A loudspeaker tilts by 90° between the two arms of a U-shaped bracket. A servo drives it on one side; this part carries the other side. Distances run along the pitch axis from the speaker's middle.

- Bracket arm: from 41.5 to 46.5, 22 wide with a round end, a 9.0 mm hole on the axis and two M2.5 threads 7.6 from it.
- Acetal bush in the speaker: 9.1 bore, from 34.1 to 41.1. It turns on this part at 60°/s.
- The speaker is in the bracket before this part goes in, so it must enter and leave from outside.
- Reach no further in than 30, where wires lie.
- Load: about 7 N in a hard landing (half of 0.48 kg at 3 g), and up to 75 N when the stalled servo holds the speaker against its stops, which are on this side.
- Rain, no greasing.
- 500 a year.

The speaker can't be sprung over fixed pegs, so the axle is pushed in through the bracket arm and held by a flange outside. It is turned from 7075, its two screw holes are drilled in a jig, and it is anodised, which gives the acetal a hard, smooth face to run on.

The journal is 8.95 mm, which slides into the 9.0 hole and turns freely in the 9.1 bush. It ends at 34.5, so it fills nearly the whole bush and stays out of the housing. A 0.5 mm chamfer leads it in. On some 6 mm of bush, 75 N is about 1.4 MPa, which is little for acetal, so the size comes from the hole and not from strength.

The flange is 20.5 across. An M2.5 head, 4.7 wide at a radius of 7.6, reaches 9.95, so it rests on the flange right out to the edge's chamfer, and the flange stays inside the 22 mm arm. It is 1.5 thick, which leaves an M2.5 x 6 screw 4.5 mm in the thread.

The part in OpenSCAD (millimetres):

```openscad
// Idler axle.

$fn = 96;

CLEAR = 2.9;  // clearance hole, M2.5
AXLE_D = 9;
AXLE_FLANGE_D = 20.5;
AXLE_FLANGE = 1.5;
AXLE_SCREW_R = 7.6;
IDLER_AXLE_END = 34.5;
BRACKET_INSIDE = 83;
BRACKET_THICK = 5;

BRACKET_OUTSIDE = BRACKET_INSIDE / 2 + BRACKET_THICK;
AXLE_SCREWS = [[0, -AXLE_SCREW_R], [0, AXLE_SCREW_R]];

eps = 0.01;

// An outside profile of [diameter, z] points, closed to the axis and revolved about z.
module solid_of(profile) {
    rotate_extrude()
        polygon([
            [0, profile[0][1]],
            for (p = profile) [p[0] / 2, p[1]],
            [0, profile[len(profile) - 1][1]]
        ]);
}

module axle(end) {
    face = BRACKET_OUTSIDE + AXLE_FLANGE;
    solid_of([
        [AXLE_D - 1.05, end],
        [AXLE_D - 0.05, end + 0.5],
        [AXLE_D - 0.05, BRACKET_OUTSIDE],
        [AXLE_FLANGE_D, BRACKET_OUTSIDE],
        [AXLE_FLANGE_D, face - 0.4],
        [AXLE_FLANGE_D - 0.8, face]
    ]);
}

difference() {
    axle(IDLER_AXLE_END);
    for (p = AXLE_SCREWS)
        translate([p[0], p[1], BRACKET_OUTSIDE - eps])
            cylinder(d = CLEAR, h = AXLE_FLANGE + 2 * eps);
}
```
